Both wheels of a classroom robot turn on one fixed axle, 8,000 a year. Measured each way from its middle, it lies in plastic plates with 6.1 mm bores from 21.5 to 30.7 mm, carries ball bearings of 6 mm bore at 30.8 to 36.8 and 40.6 to 46.6, and must keep those bearings on with no more than 1 mm of end play, both sides together; a closed cover begins at 53 mm. A leaning child puts up to 85 N on one wheel, 59.7 mm out, and the robot lives in dry rooms.

Bending decides the material. The load acts 59.7 - 26.1 = 33.6 mm outside the middle of the supporting plate, so the moment is 85 x 33.6 = 2,860 N mm. At 6 mm diameter that gives 2,860/21.2 = 135 MPa. Free-cutting steel carries this unhardened and turns quickly.

The axle is 99 mm long, which leaves 3.5 mm to the cover at each end. A groove 4 mm across and 0.75 wide starts 46.8 mm from the middle on each side, for a standard DIN 6799 clip. It lies outside the outer bearing, where the axle no longer bends, so the thinner section costs no strength.

Ends are chamfered 0.5 mm to lead into the bearings. After turning, centreless grinding gives the bearing fit over the whole length, and blackening protects the steel indoors.

The part in build123d (millimetres):

```python
"""Axle."""

from build123d import *

FIT = 0.1  # play added between each journal and its clip
BULKHEAD_X = 26.5
BULKHEAD_T = 2.5
AXLE_BOSS_OUT = 1.7
AXLE_D = 6
AXLE_L = 99
AXLE_CHAMFER = 0.5
AXLE_X, JOURNAL_L = BULKHEAD_X + BULKHEAD_T + AXLE_BOSS_OUT, 16
CLIP_GROOVE_D = 4
CLIP_GROOVE_W = 0.75
CLIP_X = AXLE_X + JOURNAL_L + FIT

with BuildPart() as axle:
    Cylinder(AXLE_D / 2, AXLE_L)
    chamfer(axle.edges().filter_by(GeomType.CIRCLE), AXLE_CHAMFER)
    with BuildSketch(Plane.XY.offset(CLIP_X), Plane.XY.offset(-CLIP_X - CLIP_GROOVE_W)):
        Circle(AXLE_D)
        Circle(CLIP_GROOVE_D / 2, mode=Mode.SUBTRACT)
    extrude(amount=CLIP_GROOVE_W, mode=Mode.SUBTRACT)

result = axle.part
```
